- Toggle joint of hand crimping pliers: a handle's two cheeks and, between them, two links turn on this pin.
- Cheeks: 2.5 mm thick, outer faces 5.7 mm either side of the middle plane, holes 5.1 mm.
- Links: 3 mm thick each, holes 5.1 mm, in the 6.4 mm between the cheeks.
- Load: up to 2.9 kN from the links into both cheeks, while they turn 68° against each other; 50,000 crimps.
- It must not work out endways. The tool already uses a bought DIN 6799 clip for a 4 mm groove, 0.7 mm thick. The cheeks are sheet and may come slightly thick.
- Nothing else limits its length except the tool's overall thickness of 22 mm.
- Yearly need: 100,000. Oil and dust are present.

A plain pin, free to turn in both cheeks and links, spreads its wear all round. So I leave it floating, 5 mm in diameter with 0.1 mm of play, and put a clip at each end instead of a head.

Shear is low: 2,900 N over two sections of 19.6 mm² is 74 MPa. Pressure in the cheeks decides more, at 1,450 / (5 × 2.5) = 116 MPa with a turning joint. That calls for a hard, smooth surface: 42CrMo4, hardened to 48 HRC, ground and blackened.

The grooves are 4 mm in diameter and 0.8 mm wide, and begin 5.9 mm from the middle. That leaves 0.2 mm beside each cheek for thick sheet. Another 1 mm of pin stands outside each groove to back up the clip, which makes the pin 15.4 mm long. Chamfers of 0.3 mm lead it through the four holes.

The model, in FreeCAD:

```python
"""Knee pin."""

import FreeCAD as App
import Part
from FreeCAD import Vector

CHEEK_T = 2.5
GAP = 6.4
CHEEK = GAP / 2 + CHEEK_T
PIN_D = 5
GROOVE_D = 4
GROOVE_W = 0.8
PIN_END = 1.8
END_PLAY = 0.2  # for each sheet under a clip, which may come thick
KNEE_GROOVE = CHEEK + END_PLAY


def groove(z, diameter=GROOVE_D, width=GROOVE_W):
    """The ring that is taken out of a pin, from z upward."""
    outer = Part.makeCylinder(diameter, width, Vector(0, 0, z))
    inner = Part.makeCylinder(diameter / 2, width, Vector(0, 0, z))
    return outer.cut(inner)


half = KNEE_GROOVE + PIN_END
pin = Part.makeCylinder(PIN_D / 2, 2 * half, Vector(0, 0, -half))
rims = [e for e in pin.Edges if isinstance(e.Curve, Part.Circle)]
pin = pin.makeChamfer(0.3, rims)
pin = pin.cut(groove(KNEE_GROOVE))
pin = pin.cut(groove(-KNEE_GROOVE - GROOVE_W))

result = pin
Part.show(result)
```
